Mud and grass must stay out of the hub of a mower's drive wheel, and the wheel should look finished. The cover fits a round recess of 80.2 mm radius whose floor is the datum; the recess is 22 mm deep, with a 1.2 mm cove round its floor. At the recess's edge the floor has six through slots, 12.6 mm wide and 4.6 mm deep radially, in a wall 3.8 mm thick. Behind this wall the wheel is open to its back. The shaft's end stands 21.1 mm above the floor in the middle, over a nut of 16 mm across flats. The cover has to come off for access to that nut, and it meets sun, rain and knocks from plants. Nothing may stand more than 30 mm above the floor. The mower has two such wheels, which makes 60,000 covers a year.

I want no screws here, so the cover snaps in. It is moulded in ASA for sunlight, with a 2.4 mm wall.

A skirt stands on the recess floor and takes knocks directly. Six hooks continue it through the slots and catch behind the wall by 0.8 mm. Slits run 14 mm up beside each hook, which makes it about 17.9 mm long to the ledge. Springing in by 0.8 mm then strains it by 3 × 2.4 × 0.8 / (2 × 17.9²) = 0.9%, which ASA can take repeatedly. The ledges are square, so a pull won't free the cover: to reach the nut, the hooks are pressed inward from the wheel's back with a screwdriver.

The mould parts at the hooks' ledge, so the undercuts need no slides. The slits' sides lean by 4° where the core shuts on the cavity.

The hub cap rises to 24.5 mm and clears the shaft's end by 1 mm inside. From there the face dishes inward, and five raised spokes with chamfered edges stiffen it.

Each hook fills only 2.4 mm of its slot's 4.6 mm. Alone it would leave a gap of about 2.1 × 12.6 mm open to mud and grass, from the wheel's back into the hub. A rib round the hook's inner side closes this way, from the face down to 0.2 mm above the floor, so that the cover still stands on its skirt. The rib thins from 1.4 mm at the face to 1 mm at its foot, to leave the mould. At its foot it passes behind the slot with its outer side 75.4 mm from the axis, and runs out to the skirt 10.5 mm to each side of the hook's middle, clear of the slits. The hook keeps 2 mm of room there, and needs 0.8 mm to spring in.

CAD program (build123d, mm):

```python
"""Wheel cover. Its skirt stands on the wheel's web, and six hooks snap through it."""

import math
from build123d import *

def oblong(x0, x1, y0, y1, radius=0):
    return [(x0, y0, radius), (x1, y0, radius), (x1, y1, radius), (x0, y1, radius)]


LEAST_DRAFT = 0.6
SHUT_OFF = 4  # lean of the edges along which a mould's cavity and core shut on each other
THIN_COVE = 1.2
TREAD_W = 44
WHEEL_TURN = -2
WHEEL_COVER_R, WHEEL_COVER_WALL, HUB_CAP_R, HUB_CAP_Z = 80, 2.4, 24, 24.5
SPOKES, SPOKE, SPOKE_CHAMFER = 5, [(38, -9, 8), (80, -17, 0), (80, 17, 0), (38, 9, 8)], 1.5
SPOKE_WEB, SPOKE_WEB_Z = [(18, -4), (44, -7.5), (44, 7.5), (18, 4)], 18
WEB_T, HOOKS, HOOK_W, HOOK_BARB, HOOK_SLIT_TOP, HOOK_SLIT_W = 3.8, 6, 12, 0.8, 14, 1.8
HOOK_RIB_X, HOOK_RIB_Y, HOOK_RIB_T, HOOK_RIB_Z = 75.4, 10.5, 1, 0.2  # the sides toward the hook, thickness and height, all at the rib's foot


def slope(degrees):
    return math.tan(math.radians(degrees))


def outline(corners, inset=0):
    """A flat face through corners (x, y) or (x, y, radius), moved inward by inset."""
    points = [Vector(c[0], c[1]) for c in corners]
    radii = [c[2] if len(c) > 2 else 0 for c in corners]
    if sum(a.cross(b).Z for a, b in zip(points, points[1:] + points[:1])) < 0:
        points, radii = points[::-1], radii[::-1]
    spans = []
    for before, here, after, radius in zip(points[-1:] + points, points, points[1:] + points[:1], radii):
        a, b = (here - before).normalized(), (after - here).normalized()
        turn = math.atan2(a.cross(b).Z, a.dot(b))
        here = here + Vector(-a.Y - b.Y, a.X + b.X) * (inset / (1 + a.dot(b)))
        radius = max(radius - math.copysign(1, turn) * inset, 0.3) if radius else 0
        reach, bulge = radius * abs(math.tan(turn / 2)), radius * (1 / math.cos(turn / 2) - 1)
        spans.append((here - a * reach, here + (b - a).normalized() * bulge if radius else None, here + b * reach))
    edges = []
    for (start, middle, end), following in zip(spans, spans[1:] + spans[:1]):
        edges += [Edge.make_three_point_arc(start, middle, end)] if middle is not None else []
        edges.append(Edge.make_line(end, following[0]))
    return Face(Wire(edges))


def prism(corners, start, end, draft=0, plane=Plane.XY, inset=0):
    """The outline at height start over the plane, drawn to height end and narrowing on the way by the draft."""
    base = plane.offset(start) * outline(corners, inset)
    if not draft:
        return Solid.extrude(base, plane.z_dir * (end - start))
    return Solid.make_loft([base.outer_wire(), (plane.offset(end) * outline(corners, inset + abs(end - start) * slope(draft))).outer_wire()], ruled=True)


def plan(corners, z=0, inset=0):
    """A level sketch at height z."""
    return Plane.XY.offset(z) * outline(corners, inset)


def section(corners):
    """A sketch of corners (radius, height) or (radius, height, corner radius), to revolve about z."""
    return Plane.XZ * outline(corners)


def ring(inner, outer, z0, z1, chamfer=0):
    """The section of a ring, with its outer edges broken."""
    if chamfer:
        return section([(inner, z0), (outer - chamfer, z0), (outer, z0 + chamfer), (outer, z1 - chamfer), (outer - chamfer, z1), (inner, z1)])
    return section(oblong(inner, outer, z0, z1))


def peg(at, d, start, end, draft=0, plane=Plane.XY):
    """A round peg, d across at height start and narrowing toward height end."""
    seat = Plane(plane.from_local_coords((*at, start)), plane.x_dir, plane.z_dir * math.copysign(1, end - start))
    length = abs(end - start)
    return Solid.make_cone(d / 2, d / 2 - length * slope(draft), length, seat) if draft else Solid.make_cylinder(d / 2, length, seat)


def corners_of(shape, inside, least=50):
    """The edges at which two faces turn by least degrees or more, in an inside corner or else in an outside one."""
    met = {}
    for face in shape.faces():
        for edge in face.edges():
            met.setdefault(edge, []).append((face.normal_at(edge @ 0.5), edge % 0.5))
    pairs = {edge: sides for edge, sides in met.items() if len(sides) == 2}
    return [edge for edge, ((one, way), (other, _)) in pairs.items() if one.get_angle(other) >= least and (one.cross(way).dot(other) > 0) == inside]


def wheel_cover_form(inset):
    """The dished face with its five spokes, a low web from each to the hub, and a skirt that runs down to the hooks' tips."""
    face, r = TREAD_W / 2, WHEEL_COVER_R
    rim_r, cap_r = max(1, inset + 0.8), max(2, inset + THIN_COVE)
    dish = [(r - 5.5, face, rim_r), (r - 12.5, 8, 2), (HUB_CAP_R + 2.5, 17, 1.5), (HUB_CAP_R, HUB_CAP_Z, cap_r), (-10, HUB_CAP_Z), (-10, -20)]
    top = face - 1.8 - inset
    levels = [(top, SPOKE_CHAMFER), (top - SPOKE_CHAMFER, -SPOKE_CHAMFER * slope(24)), (3, (3 - top) * slope(24))]
    with BuildPart() as form:
        revolve(Plane.XZ * (outline([(r + 0.3, -20), (r - 0.15, face, rim_r), *dish], inset) & outline(oblong(0, 100, -WEB_T - 4, 50))).face())
        with PolarLocations(0, SPOKES, 90 - WHEEL_TURN):
            add(Solid.make_loft([plan(SPOKE, z, moved + 0.7 * inset).outer_wire() for z, moved in levels], ruled=True) & peg((0, 0), 2 * r - 7, 0, 30))
        if not inset:
            fillet([edge for edge in corners_of(form.part, True, 20) if (edge @ 0.5).Z < top - SPOKE_CHAMFER], THIN_COVE)
        with PolarLocations(0, SPOKES, 90 - WHEEL_TURN):
            add(prism(SPOKE_WEB, SPOKE_WEB_Z - inset, 8, -45, inset=0.45 * inset))
    return form.part


def hook_gaps():
    """What is cut from the cover's skirt between its hooks, with a slit beside each hook and a chamfer that clears the cove in the wheel."""
    r, foot, lean = WHEEL_COVER_R, -WEB_T - 4, slope(SHUT_OFF)
    root = HOOK_W / 2 + HOOK_SLIT_TOP * lean
    hook = [(HOOK_W / 2 + foot * lean, foot), (root, HOOK_SLIT_TOP)]
    slits = [(root + HOOK_SLIT_W + HOOK_SLIT_TOP * lean, 0), (root + HOOK_SLIT_W, HOOK_SLIT_TOP)]
    with BuildPart() as gaps:
        with PolarLocations(0, HOOKS):
            add(prism([*slits, *((-y, z) for y, z in slits[::-1])], 70, 90, plane=Plane.YZ))
        revolve(ring(r - 3.2, r + 2, foot, HOOK_SLIT_TOP), mode=Mode.INTERSECT)
        revolve(section([(r - 3.2, foot), (r + 2, foot), (r + 2, 3), (r - 1, 0), (r - 3.2, 0)]))
        with PolarLocations(0, HOOKS):
            add(prism([*hook, *((-y, z) for y, z in hook[::-1])], 70, 90, plane=Plane.YZ), mode=Mode.SUBTRACT)
    return gaps.solids()


def hook_rib():
    """Passes behind a hook's slot and runs out to the skirt beyond both slits, to keep mud and grass from the hub."""
    x, y, t, top = HOOK_RIB_X, HOOK_RIB_Y, HOOK_RIB_T, TREAD_W / 2 - 2  # its top ends within the face's wall
    around = prism(oblong(x - t, WHEEL_COVER_R - WHEEL_COVER_WALL, -y - t, y + t), HOOK_RIB_Z, top, -LEAST_DRAFT)
    return around.cut(prism(oblong(x, WHEEL_COVER_R + 5, -y, y), HOOK_RIB_Z, top, LEAST_DRAFT))


r, ledge, tip = WHEEL_COVER_R, -WEB_T - 0.05, -WEB_T - 4
barb = r + 0.2 + HOOK_BARB
with BuildPart() as cover:
    add(wheel_cover_form(0))
    revolve(section(oblong(r - 1, barb, tip, ledge)))
    revolve(section([(barb, ledge - 0.8), (r - 0.8, tip), (barb, tip)]), mode=Mode.SUBTRACT)
    add([wheel_cover_form(WHEEL_COVER_WALL), *hook_gaps()], mode=Mode.SUBTRACT)
    with PolarLocations(0, HOOKS):
        add(hook_rib())

result = cover.part
```
